Three keys of a desk keyboard must be found by touch, so 600,000 of these black caps are needed a year. Measured from the key's axis and up from the switch plate, with the typist at +y, the cap has a 19.05 mm square pitch field and stays 0.5 mm inside it; it slides 3.5 mm in a bore of 7.7 x 6.1 mm (x by y) from z = 7.2 to 14.3 mm, in a guide 9.7 x 8.1 mm outside, with two ledges 2.6 mm wide and 1 mm high reaching in to x = ±3.25 mm, undersides at z = 7.2 mm. A rubber dome (top at z = 6.3 mm) lifts it, the case top around it is at z = 13 mm, and it must take a 10 N press anywhere and a 10 N pull, indoors.

The finger needs a mark it can feel without being disturbed by it: a bar 5 x 1 mm, 0.4 mm above the bottom of the dished top and 4 mm toward the typist from the axis. It ends about level with the cap's side edges.

The cap is moulded in ABS, 18.05 mm square at its base and about 13 x 14 mm on top, with 1.1 mm walls. Its skirt starts at z = 12 mm, 1 mm below the case top, so no gap shows under it.

An H-shaped stem fills the bore and cannot turn. Between its flanges hang two spring arms whose barbs catch the ledges by 0.43 mm. Taken as an even 2 mm thick, an arm strains by 1.5 x 2 x 0.43 / 10.6² = 1.1 % on snapping in, which ABS stands. The barbs lie below the skirt, where the mould's slides reach them. The roof's underside, at z = 17.8 mm, lands on the guide after 3.5 mm.

CAD program (CadQuery, mm):

```python
"""Homing key."""

import cadquery as cq

U = 19.05
DRAFT = 0.6
BOND = 0.4  # how far a rib, boss or stem reaches into the wall that carries it
GAP = 0.5  # from the cap to the pitch line
SKIRT_Z, ROOF_Z, CAP_TOP = 12, 17.8, 19.8  # heights
CAP_WALL, CAP_LAND = 1.1, 0.6
CAP_CORNER, CAP_EDGE = 1.5, 0.4
SIDE_LEAN, FRONT_LEAN, REAR_LEAN = 2.4, 2.4, 1
DISH = 0.5
HOMING_BAR, HOMING_Y, HOMING_H = (5, 1), 4, 0.4  # felt on F, J and the pad's 5
TRAVEL = 3.5
STEM_DOWN = 2.5  # the stem's foot with the key pressed home
STEM_W, STEM_D, STEM_FLANGE, STEM_WEB, ARM_T, ARM_W = 7.6, 6, 1.3, 1.5, 2, 1.4
NECK_X = 3.1
NECK_PLAY = 0.3
BARB_H = 1.2
LEDGE_H = 1
LEDGE_W = 2.6


def cap_plan(side, front, rear, corner):
    """A cap's outline, so far inside its pitch lines."""
    return (
        cq.Sketch()
        .push([(0, (rear - front) / 2)])
        .rect(U - 2 * side, U - front - rear)
        .reset()
        .vertices()
        .fillet(corner)
    )


def cap_body(wall):
    """A cap's outside, or with a wall the room in it."""
    edge = GAP + wall
    base = cap_plan(edge, edge, edge, CAP_CORNER - wall)
    top = cap_plan(edge + SIDE_LEAN, edge + FRONT_LEAN, edge + REAR_LEAN, CAP_CORNER - wall)
    body = (
        cq.Workplane("XY")
        .placeSketch(
            base.moved(cq.Location(cq.Vector(0, 0, SKIRT_Z))),
            base.moved(cq.Location(cq.Vector(0, 0, SKIRT_Z + CAP_LAND))),
            top.moved(cq.Location(cq.Vector(0, 0, CAP_TOP))),
        )
        .loft(ruled=True)
    )
    if wall:
        return body.intersect(cq.Workplane("XY").box(2 * U, 2 * U, ROOF_Z, centered=(True, True, False)))
    radius = (U - 2 * (edge + SIDE_LEAN) + 1) ** 2 / (8 * DISH)
    dish = cq.Workplane(
        "XZ", origin=(0, (REAR_LEAN - FRONT_LEAN) / 2, CAP_TOP - DISH + radius)
    ).cylinder(3 * U, radius)
    return body.cut(dish).faces(">Z").edges().chamfer(CAP_EDGE)


def stem_block(w, d, x=0, y=0):
    """A part of the stem that is w x d in the roof and narrows toward the foot."""
    root = ROOF_Z + BOND
    return (
        cq.Workplane("XY", origin=(x, y, root))
        .workplane(invert=True)
        .rect(w, d)
        .extrude(root - STEM_DOWN - TRAVEL, taper=DRAFT)
    )


def stem():
    """An H-section that guides the key, and two spring arms with barbs that keep it in."""
    foot = STEM_DOWN + TRAVEL
    barb = (
        cq.Workplane("XZ")
        .polyline([(NECK_X, foot), (NECK_X + 1, foot), (NECK_X + 1, foot + 1.5)])
        .close()
        .extrude(ARM_W, both=True)
    )
    # the relief above one barb, in which the guide's ledge runs
    neck = cq.Workplane("XY", origin=(NECK_X + 0.5, 0, foot + BARB_H)).box(
        1, LEDGE_W, LEDGE_H + TRAVEL + NECK_PLAY, centered=(True, True, False)
    )
    arm = stem_block(ARM_T, ARM_W, x=(STEM_W - ARM_T) / 2).cut(barb).cut(neck)
    flange_y = (STEM_D - STEM_FLANGE) / 2
    return (
        stem_block(STEM_WEB, STEM_D - STEM_FLANGE)
        .union(stem_block(STEM_W, STEM_FLANGE, y=flange_y))
        .union(stem_block(STEM_W, STEM_FLANGE, y=-flange_y))
        .union(arm)
        .union(arm.mirror("YZ"))
    )


homing_bar = (
    cq.Workplane("XY", origin=(0, HOMING_Y, CAP_TOP - DISH - BOND))
    .slot2D(*HOMING_BAR)
    .extrude(BOND + HOMING_H, taper=10)
)

result = cap_body(0).cut(cap_body(CAP_WALL)).union(stem()).union(homing_bar)
```
